- Back of the suction chamber in a floor robot's curved squeegee; a rubber blade is clamped to its outer face.
- Heights are from the floor, with the blades just touching it. At work the squeegee settles 3 mm lower, onto its castors.
- It meets a flat steel roof whose underside is at 58 mm.
- The blade is 4 mm thick and curved to an inner radius of 823 mm over ±36.8°. It touches the floor and needs about 20 mm free below the wall to bend.
- Seven M4 screws hold blade and clamp band, 11.1° apart and symmetric about the middle, at 40 mm.
- A blocked hose can draw 12 kPa in the chamber.
- Dirty water and detergent. One per machine, 300 machines a year.

The wall gives the blade its curve, so its outer face has the blade's 823 mm radius over the full ±36.8°. It reaches from the roof at 58 mm down to 22 mm, which leaves the blade 22 mm to lay over.

Suction hardly loads it. At 12 kPa over 58 mm of wall and blade, the root sees under 8 MPa in 4 mm sheet. The screws set the thickness: 4 mm holds nearly six turns of M4, so a blade can be changed from outside with no nuts in the chamber.

I cut a flat strip of stainless 304, 36 x 1,055 mm, with its seven holes, and roll it to the radius. A plain strip with no flange rolls evenly. The top edge is welded to the roof on the chamber's side only, before the chamber's front wall goes on: outside, the blade reaches to 1 mm below the roof, and a fillet there would hold it off the wall. Both are powder coated together, with the seven M4 threads plugged.

CAD program (build123d, mm):

```python
"""Rear wall."""

import math
from build123d import *

CLEARANCE = {3: 3.4, 4: 4.5, 5: 5.5, 6: 6.6, 8: 9, 10: 11}
FRONT_BLADE, REAR_BLADE = (310, 950, 30.8), (355, 827, 36.8)  # x at the middle, radius, half angle
BLADE_T = 4
BAND_T = 1.5
BEAM_T = 4
BEAM_Z = (22, 58)
BLADE_SCREWS = 7
BLADE_SCREW = 4


def outline(points):
    """A flat face through corners (u, v) or (u, v, radius)."""
    corners, edges, ends = [Vector(p[0], p[1]) for p in points], [], []
    for k, (p, here) in enumerate(zip(points, corners)):
        back, ahead = (corners[k - 1] - here).normalized(), (corners[(k + 1) % len(points)] - here).normalized()
        radius, half = p[2] if len(p) > 2 else 0, math.acos(max(-1, min(1, back.dot(ahead)))) / 2
        run = radius / math.tan(half) if radius else 0
        ends.append((here + back * run, here + ahead * run, here + (back + ahead).normalized() * (radius / math.sin(half) - radius) if radius else None))
    for k, (start, end, middle) in enumerate(ends):
        if middle is not None:
            edges.append(Edge.make_three_point_arc(start, middle, end))
        if (ends[(k + 1) % len(ends)][0] - end).length > 1e-6:
            edges.append(Edge.make_line(end, ends[(k + 1) % len(ends)][0]))
    face = Face(Wire(edges))
    return face if face.normal_at().Z > 0 else Face(Wire([e.reversed() for e in edges[::-1]]))


def oblong(u, v, w, h, r=0):
    """A rectangle about (u, v) with round corners."""
    return outline([(u + a * w / 2, v + b * h / 2, r) for a, b in ((-1, -1), (1, -1), (1, 1), (-1, 1))])


def prism(face, plane, start, end):
    """The face, laid in the plane and extruded from start to end along its normal."""
    return Solid.extrude(plane.offset(start) * face, plane.z_dir * (end - start))


def rod(d, plane, start, end):
    return Solid.make_cylinder(d / 2, end - start, plane.offset(start))


def facing(at, way, across=None):
    """A plane at a point whose normal is way."""
    way = Vector(way).normalized()
    across = Vector(across or ((1, 0, 0) if abs(way.X) < 0.9 else (0, 1, 0)))
    return Plane(at, across - way * across.dot(way), way)


def drilled(d, planes, depth):
    add([rod(d, p, -depth, 0) for p in planes], mode=Mode.SUBTRACT)


def layers(blade):
    """Inner radius and thickness of band, blade and wall."""
    r = blade[1]
    if blade == FRONT_BLADE:
        return {"band": (r - BAND_T, BAND_T), "blade": (r, BLADE_T), "wall": (r + BLADE_T, BEAM_T)}
    return {"band": (r, BAND_T), "blade": (r - BLADE_T, BLADE_T), "wall": (r - BLADE_T - BEAM_T, BEAM_T)}


def on_blade(blade, radius, angle, z, out=1):
    way = Vector(math.cos(math.radians(angle)), math.sin(math.radians(angle)))
    return facing(Vector(blade[0] - blade[1], 0, z) + way * radius, way * out, (0, 0, 1))


def screw_angles(blade):
    return [(blade[2] - 3.5) * (2 * k / (BLADE_SCREWS - 1) - 1) for k in range(BLADE_SCREWS)]


def notch_angles():
    return [3 * k for k in range(-9, 10, 2)]


STRIP_LEVELS = {"band": (BEAM_Z[0] + 2, BEAM_Z[1] - 4), "blade": (0, BEAM_Z[1] - 1), "wall": BEAM_Z}
NOTCH_W, NOTCH_H = 6, 14
blade = REAR_BLADE
layer = "wall"

(r, t), (low, high) = layers(blade)[layer], STRIP_LEVELS[layer]
with BuildPart() as strip:
    with BuildSketch(Plane(on_blade(blade, 0, -blade[2], 0).origin, on_blade(blade, 0, -blade[2], 0).z_dir, on_blade(blade, 0, -blade[2] - 90, 0).z_dir)):
        add(oblong(r + t / 2, (low + high) / 2, t, high - low))
    revolve(axis=Axis((blade[0] - blade[1], 0, 0), (0, 0, 1)), revolution_arc=2 * blade[2])
    drilled(BLADE_SCREW if layer == "wall" else CLEARANCE[BLADE_SCREW], [on_blade(blade, r + t + 1, a, sum(BEAM_Z) / 2) for a in screw_angles(blade)], t + 2)
    if (blade, layer) == (FRONT_BLADE, "blade"):  # they let the water in
        add([prism(oblong(0, 0, 2 * NOTCH_H, NOTCH_W), on_blade(blade, r, a, 0), -1, t + 1) for a in notch_angles()], mode=Mode.SUBTRACT)

result = strip.part
```
